One of two folding blades of a drone's lifting rotor that turns counter-clockwise, seen from above. Datum: the pivot's centre, span along +x.

- Pivot 50 mm from the rotor's axis; rotor 1,575 mm across.
- Turns on a 12 mm bush between two 34 mm washers that stand 14 mm apart.
- Swings out by itself and folds by hand.
- Lifts 107 N in hover at 1,600 rpm and 198 N at 2,150 rpm.
- Meets pesticide, dust, rain and sun; crews replace damaged blades in the field.
- The moulding shop runs no solid section above about 7 mm.
- Quantity: 160,000 a year.

Blades get damaged and are needed by the hundred thousand, so each is one moulding in PA6-GF30, parted along its twisted chord.

The span is 737.5 mm. The chord grows to 100 mm at x = 165 and narrows to 30 mm at the tip, while pitch falls from 18° to 7° as the air meets the blade faster. I estimate 0.35 kg, which pulls 0.35 x 0.35 x 225² = 6.2 kN on the bush at top speed.

That pull and the lift call for a neck 13 mm thick, which is too thick to mould solid. Seven flutes, 4 mm wide, enter it from below and leave a 5 mm skin on the back. The 44 mm eye is cored from above by slots along the span, so its walls and 3.5 mm floor lead the pull straight into the neck.

I estimate 90 MPa at the bore's edge at peak, and twisting up from about 2,300 rpm when moist. Both margins need tests.

The part in CadQuery (millimetres):

```python
"""Blade CCW."""

import math
import cadquery as cq

ROTOR_D, PIVOT_R = 1575, 50
ROOT_D = 44
ROOT_T = 14
BUSH_D = 12
WASHER_D = 34
BLADE_L = ROTOR_D / 2 - PIVOT_R
BLADE_ROWS = [(10, 17, -17, 0, 13, -4.5), (45, 21, -21, 2, 13, -4.5), (80, 24, -31, 9, 12, -4), (120, 31, -58, 16, 9.5, -3), (165, 34, -66, 18, 6.8, -3),
              (260, 32, -61, 15, 6.7, -4), (400, 27, -50, 12, 6.5, -10), (550, 21, -39, 9.5, 5.9, -17), (680, 14, -30, 8, 3.9, -24), (BLADE_L, 5, -25, 7, 2.6, -27)]
BLADE_FLUTES = [(11, 18, 156), (2.5, 20.5, 160), (-6, 19.5, 160), (-13.5, 16, 160), (-21, 52, 154), (-29, 80, 146), (-37, 98, 138)]
FLUTE_W, FLUTE_ANGLE, BLADE_SKIN = 4, 4.5, 5
EYE_SLOTS, EYE_SLOT_W, EYE_FLOOR = [(10.8, -14, 14), (2.4, 8, 18.5), (2.4, -18.5, -8)], 4.8, 3.5
EYE_RAMP = 1  # outside its washer, the eye's underside rises to meet the neck without a step
BLADE_EDGE = 1  # the trailing edge's land


def tan(degrees):
    return math.tan(math.radians(degrees))


def level(z, way=1):
    """A workplane at that height; way = -1 faces down, with x kept and y reversed."""
    return cq.Workplane(cq.Plane((0, 0, z), (1, 0, 0), (0, 0, way)))


def oblong(x0, x1, y0, y1, radius):
    return (
        cq.Sketch()
        .push([((x0 + x1) / 2, (y0 + y1) / 2)])
        .rect(abs(x1 - x0), abs(y1 - y0))
        .reset()
        .vertices()
        .fillet(radius)
    )


def smooth(rows, places):
    """Rows at the given places, on curves through the given rows that never overshoot them."""
    rates = [[(v - u) / (b[0] - a[0]) for u, v in zip(a, b)] for a, b in zip(rows, rows[1:])]
    slopes = [rates[0], *([2 * p * q / (p + q) if p * q > 0 else 0 for p, q in zip(a, b)] for a, b in zip(rates, rates[1:])), rates[-1]]
    out = []
    for x in places:
        k = max(i for i, row in enumerate(rows[:-1]) if row[0] <= x)
        h = rows[k + 1][0] - rows[k][0]
        t = (x - rows[k][0]) / h
        out.append([(1 + 2 * t) * (1 - t) ** 2 * a + t * (1 - t) ** 2 * h * p + t * t * (3 - 2 * t) * b + t * t * (t - 1) * h * q
                    for a, b, p, q in zip(rows[k], rows[k + 1], slopes[k], slopes[k + 1])])
    return out


def blade_stations():
    first = BLADE_ROWS[0][0]
    return smooth(BLADE_ROWS, [*(first + (BLADE_L - first) * (k / 30) ** 1.35 for k in range(30)), BLADE_L])


def aerofoil_point(row, u, share):
    """At u of the chord, on the back (share 0.85) or the flat face (-0.15) of a section that is sheared to its pitch angle."""
    x, lead, trail, angle, thick, height = row
    y = lead + (trail - lead) * u
    depth = 2.6 * math.sqrt(u) * (1 - u) * (thick - BLADE_EDGE / 2)
    return cq.Vector(x, y, height + y * tan(angle) + share * depth + math.copysign(BLADE_EDGE / 2, share) * math.sqrt(u))


def aerofoil(*row):
    steps = [(k / 8) ** 2 for k in range(9)]
    points = [*(aerofoil_point(row, u, 0.85) for u in steps[::-1]), *(aerofoil_point(row, u, -0.15) for u in steps[1:])]
    return cq.Wire.assembleEdges([
        cq.Edge.makeSpline(points, parameters=[float(k) for k in range(len(points))]),
        cq.Edge.makeLine(points[-1], points[0]),
    ])


def flute(across, start, end):
    """A drafted slot whose floor follows the blade's back."""
    sections = []
    for row in smooth(BLADE_ROWS, [start - 4 + (end - start + 8) * k / 7 for k in range(8)]):
        x, lead, trail = row[:3]
        sides = [across + x * tan(FLUTE_ANGLE) + way * (FLUTE_W / 2 + 0.3) for way in (-1, 1)]
        floor = [aerofoil_point(row, (lead - y) / (lead - trail), 0.85) - cq.Vector(0, 0, BLADE_SKIN) for y in sides]
        sections.append(cq.Wire.makePolygon([*floor, cq.Vector(x, sides[1], -25), cq.Vector(x, sides[0], -25)], close=True))
    return (
        level(-16)
        .placeSketch(oblong(start, end, across - FLUTE_W / 2, across + FLUTE_W / 2, 1.4))
        .extrude(28, taper=0.7)
        .rotate((0, 0, 0), (0, 0, 1), FLUTE_ANGLE)
        .intersect(cq.Workplane(obj=cq.Solid.makeLoft(sections, True)))
    )


def make_blade_ccw():
    """Pivot at the origin, span along +x, leading edge toward +y."""
    r, t = ROOT_D / 2, ROOT_T / 2
    eye = (
        cq.Workplane("XZ")
        .polyline([(BUSH_D / 2 + 0.1, -t), (WASHER_D / 2, -t), (r - 0.1, EYE_RAMP - t), (r, BLADE_ROWS[0][5]), (r - 0.15, t), (BUSH_D / 2 + 0.1, t)])
        .close()
        .revolve(360, (0, 0, 0), (0, 1, 0))
    )
    blade = cq.Workplane(obj=cq.Solid.makeLoft([aerofoil(*row) for row in blade_stations()])).union(eye)
    for side, start, end in EYE_SLOTS:
        for way in (1, -1):
            slot = (
                level(t, -1)
                .placeSketch(oblong(start, end, way * side, way * (side + EYE_SLOT_W), 2))
                .extrude(ROOT_T - EYE_FLOOR, taper=0.6)
                .faces("<Z")
                .edges()
                .fillet(1)
            )
            blade = blade.cut(slot)
    for row in BLADE_FLUTES:
        blade = blade.cut(flute(*row))
    return blade


result = make_blade_ccw()
```
